Worm jacks raise the working platform of a large machine together. This shaft links one jack's worm to a bevel gearbox.

- The two stub shafts are 35 mm in diameter, in line, with 4398 mm between their ends.
- Each joint is a clamp coupling 90 mm long, bore 35 mm, with a 10 mm keyway. It sits evenly over the joint and can be pushed back onto the stub.
- A pillow block with a 35 mm bore supports the middle.
- The shaft must drop in with both stubs already in place.
- Torque: 80 N m, for a jack that carries more than its share of 400 kN.
- Speed: 240 rpm, a few minutes at a time.
- One per machine, 40 a year.

Matching the stubs' 35 mm avoids any turned steps, so a C45 bar can be sawn to length and only keyed. Shear stress is low: 16 x 80,000 / (π x 35³) = 9.5 N/mm².

Length is the real issue. Unsupported over 4.4 m, the bar's first critical speed would be about 220 rpm, just under its running speed. The middle bearing halves the span and raises this to about 880 rpm. A plain diameter from end to end lets that bearing slide on.

The shaft is 4394 mm long, 2 mm short at each end, so it drops between the stubs. Its ends have 1 mm chamfers to lead the couplings on.

Each end has a closed keyway 10 mm wide, 32 mm long and 5 mm deep, centred 22 mm from the end. It lies wholly under the coupling, which covers 44 mm of the shaft.

The model, in CadQuery:

```python
"""Left lift shaft."""

import cadquery as cq

COLUMN_Y = 2650
JACK = (330, 370, 250)
SHAFT_D = 35
STUB = 100
SHAFT_KEY, SHAFT_KEY_IN = (10, 8, 32, 5), 22  # keyed shaft 35: width, height, length, depth in the shaft; middle from the shaft's end
BEVEL = 130
SHAFT_GAP = 2
BEVEL_END, WORM_END = BEVEL / 2 + STUB, COLUMN_Y - JACK[1] / 2 - STUB
CROSS_SHAFT_Y = WORM_END - SHAFT_GAP - BEVEL_END
LEFT_SHAFT = (-WORM_END, CROSS_SHAFT_Y - BEVEL_END)

span = LEFT_SHAFT

half, (wide, _, long, deep) = (span[1] - span[0]) / 2 - SHAFT_GAP, SHAFT_KEY

shaft = (
    cq.Workplane("XZ")
    .circle(SHAFT_D / 2)
    .extrude(half, both=True)
    .edges("%CIRCLE")
    .chamfer(1)
)

keyways = (
    cq.Workplane("XY", origin=(0, 0, SHAFT_D / 2 - deep))
    .rarray(1, 2 * (half - SHAFT_KEY_IN), 1, 2)
    .slot2D(long, wide, 90)
    .extrude(SHAFT_D / 2 + deep)
)

result = shaft.cut(keyways)
```
